In a camera base, a belt-driven pinion turns a worm that tilts the device. This gear wheel sits on the worm's lower end and gives a 6 to 1 reduction. It has to run quietly, next to a microphone.

Heights from the lower tip of the worm's shaft:
1. Shaft end: 2.6 mm in diameter, from 0 to 4.6, plain and round. The wheel is pushed on from below.
2. Pinion: 12 teeth, module 0.5, 20 degrees, profile shift +0.35, from -0.4 to 3.4. Its axis is 20.93 mm away.
3. Pulley on the pinion's axis: 24.2 mm across, from 3.4 upward.
4. Bearing housing above, at 4.8; cover below, at -0.7.

The worst torque is 0.9 N m at the tilt axis, through 60 to 1 and a worm of about 43 % efficiency: 35 mN m here, at about 100 rpm. 20,000 wheels a year.

Six to one from 12 teeth means 72 teeth of module 0.5. The pinion is shifted by +0.35 to avoid undercut, so the wheel takes -0.35 and the pair keeps its centre distance. Each tooth is thinned by 0.09 mm, which leaves backlash although the axes stand 0.07 mm closer than the pair's nominal 21.

PA6 runs quietly, and a mould gives teeth, web and hub in one shot. The tooth force is only 35 / 18 = 1.9 N on a 3 mm face.

The rim fills 0 to 3.0, so it passes 0.4 mm under the pulley. The hub's radius is 2.8 mm where it leaves the wheel, and the pulley comes no nearer to the axis than 8.8 mm. The hub rises to 4.6 and so uses the shaft's whole length for grip, still 0.2 clear of the housing. Its bore is 0.08 mm under the shaft, for a press fit; how well that grip lasts as the nylon creeps has to be tested.

Between hub and rim the web is 1.5 mm thick, close to the rim's 1.6, so the wheel cools evenly and stays round.

The part in build123d (millimetres):

```python
"""Tilt wheel, about z. The lower tip of the worm's shaft, from which the brief counts its heights, is at z = 20.6 here."""

import math
from build123d import *

DRAFT = 0.75
FINE = 0.5
WHEEL_Z = 72
FINE_SHIFT = 0.35
FINE_DEDENDUM = 1.4
WORM_END_D, WORM_END_Z = 2.6, (20.6, 25.2)
WHEEL_LEVEL = (20.6, 23.6)
UP = (Align.CENTER, Align.CENTER, Align.MIN)


def tan(degrees):
    return math.tan(math.radians(degrees))


def polar(r, degrees, centre=(0, 0)):
    return centre[0] + r * math.cos(math.radians(degrees)), centre[1] + r * math.sin(math.radians(degrees))


def outline(points, plane=Plane.XY):
    with BuildSketch(plane) as sketch:
        with BuildLine():
            Polyline(*points, close=True)
        make_face()
    return sketch.sketch


def spun(points, mode=Mode.ADD):
    """Revolves (radius, height) points about z."""
    return revolve(outline(points, Plane.XZ), Axis.Z, mode=mode)


def post(a, b, d, mode=Mode.ADD, draft=DRAFT):
    """A round boss or cored hole, d across at a, with draft toward b."""
    way = Vector(b) - Vector(a)
    with Locations(Plane(origin=a, z_dir=way)):
        Cone(d / 2, d / 2 - way.length * tan(draft), way.length, align=UP, mode=mode)


def bore(a, b, d, lead=0.3):
    """A parallel hole from a to b, with a lead-in at a."""
    way = Vector(b) - Vector(a)
    with Locations(Plane(origin=a, z_dir=way)):
        Cylinder(d / 2, way.length, align=UP, mode=Mode.SUBTRACT)
        if lead:
            Cone(d / 2 + lead, d / 2, lead, align=UP, mode=Mode.SUBTRACT)


def teeth(module, count, shift=0.0, only=None, thin=0.08, addendum=1.0, dedendum=1.25):
    """Involute teeth of 20 degrees with one on +x; with only, a sector of so many teeth about +x."""
    pitch = module * count / 2
    base, root, tip = pitch * math.cos(math.radians(20)), pitch - module * (dedendum - shift), pitch + module * (addendum + shift)
    involute = lambda r: math.sqrt(max((r / base) ** 2 - 1, 0)) - math.acos(min(base / r, 1))
    half = lambda r: math.degrees((math.pi / 2 + 2 * shift * tan(20) - thin) / count + involute(pitch) - involute(r))
    foot, step = max(base, root), 360 / count
    flank = [foot, foot + 0.4 * (tip - foot), tip]
    angles = [step * (k - (only - 1) / 2) for k in range(only)] if only else [step * k for k in range(count)]
    edges = []
    for a in angles:
        for side in (-1, 1):
            edges.append(Edge.make_three_point_arc(*[polar(r, a + side * half(r)) for r in flank]))
            if foot > root:
                edges.append(Edge.make_line(polar(root, a + side * half(foot)), polar(foot, a + side * half(foot))))
        edges.append(Edge.make_line(polar(tip, a - half(tip)), polar(tip, a + half(tip))))
        if not only or a < angles[-1]:
            edges.append(Edge.make_line(polar(root, a + half(foot)), polar(root, a + step - half(foot))))
    if only:
        edges += [Edge.make_line(polar(root, side * (angles[-1] + half(foot))), (0, side * 3)) for side in (-1, 1)] + [Edge.make_line((0, -3), (0, 3))]
    return Face(Wire(edges))


def toothed(face, z0, z1):
    extrude(face.moved(Pos(0, 0, z0)), z1 - z0, dir=(0, 0, 1))


def wheel_rim():
    z0, z1 = WHEEL_LEVEL
    toothed(teeth(FINE, WHEEL_Z, -FINE_SHIFT, thin=0.18, dedendum=FINE_DEDENDUM), z0, z1)
    spun([(3.2, z1), (3.3, z0 + 1.5), (15.4, z0 + 1.5), (15.5, z1)], Mode.SUBTRACT)


z0, z1 = WORM_END_Z
with BuildPart() as wheel:
    wheel_rim()
    post((0, 0, WHEEL_LEVEL[1]), (0, 0, z1), 5.6)
    bore((0, 0, z1), (0, 0, z0), WORM_END_D - 0.08)

result = wheel.part
```
